A small one-seat aircraft needs a post to hold its instrument display in front of the pilot; five are wanted a year. The post stands on the flat top of a welded 6061 cross member 30 mm wide, and all heights count from there: a flat bracket 8 mm thick lies against the post's forward face with two M5 screws on the centreline, at 410 and 442 mm, and the display's lower edge is at 490 mm. Floor sheets leave 17 mm ahead of and behind the post's axis, and a boarding pilot may pull on the display's middle, at 585 mm, with 200 N.

The pull decides the section: 200 N at 585 mm is 117 N m at the foot. A 30 x 30 x 2 mm box tube has a section modulus of 1,960 mm³, so it sees 60 MPa, against about 110 for 6061 softened by welding. A 1.2 mm wall would see 92 MPa, which is too close. The tube is as wide as the member below, so it can be welded all round, and it leaves 2 mm to each floor sheet.

It is sawn square to 460 mm, which ends 30 mm below the display. Two 5.5 mm holes go through both walls for the bracket's screws. In the aft wall they are opened to 8.2 mm, so that a spacer sleeve can slide in and bear on the inside of the forward wall. The screws then clamp that wall against the bracket and don't crush the tube.

The model, in build123d:

```python
"""Display column."""

import math
from build123d import *

RAIL_W = 30
RAIL_H = 90
RAIL_LOW = 350
RAIL_WALL = 2
SEAT_TUBE = 25
BELT_BOLT = 11.1
CRUSH_SLEEVES = {5: (8, RAIL_W), 6: (10, SEAT_TUBE), BELT_BOLT: (16, RAIL_W)}  # outside and length of the sleeves on bolts through box tubes
COLUMN_TOP = 900
COLUMN_BOLTS = (850, 882)
RAIL_TOP = RAIL_LOW + RAIL_H
X = Vector(1, 0, 0)


def drills(holes):
    """What a list of holes (mouth, direction, diameter, depth) takes away."""
    return [Solid.make_cylinder(d / 2, depth + 1, Plane(Vector(mouth) - Vector(way), z_dir=way)) for mouth, way, d, depth in holes]


def sawn(w, wall, length, h=None, mitres=(0, 0), holes=()):
    """A length of round tube, or of box tube w by h, along z from 0."""
    with BuildPart() as tube:
        with BuildSketch(Plane.XY.offset(-w)):
            if h:
                Rectangle(w, h)
                Rectangle(w - 2 * wall, h - 2 * wall, mode=Mode.SUBTRACT)
            else:
                Circle(w / 2)
                Circle(w / 2 - wall, mode=Mode.SUBTRACT)
        extrude(amount=length + 2 * w)
        for z, mitre, keep in zip((0, length), mitres, (Keep.TOP, Keep.BOTTOM)):
            split(bisect_by=Plane((0, 0, z), z_dir=(-math.tan(math.radians(mitre)), 0, 1)), keep=keep)
        if holes:
            add(drills(holes), mode=Mode.SUBTRACT)
    return tube.part


def upright_hole(z, d, w, through=False):
    """A hole in the wall at x = w / 2, or through both."""
    return (w / 2, 0, z), X * -math.copysign(1, w), d, abs(w) if through else 3


def sleeved(hole, bolt):
    """A bolt's hole through both walls, opened in the far one for its sleeve."""
    mouth, way, _, depth = hole
    return hole, (Vector(mouth) + way * depth, -way, CRUSH_SLEEVES[bolt][0] + 0.2, 3)


COLUMN = dict(w=RAIL_W, h=RAIL_W, wall=RAIL_WALL, length=COLUMN_TOP - RAIL_TOP, holes=[
    hole for z in COLUMN_BOLTS for hole in sleeved(upright_hole(z - RAIL_TOP, 5.5, RAIL_W, True), 5)])

result = sawn(**COLUMN)
```
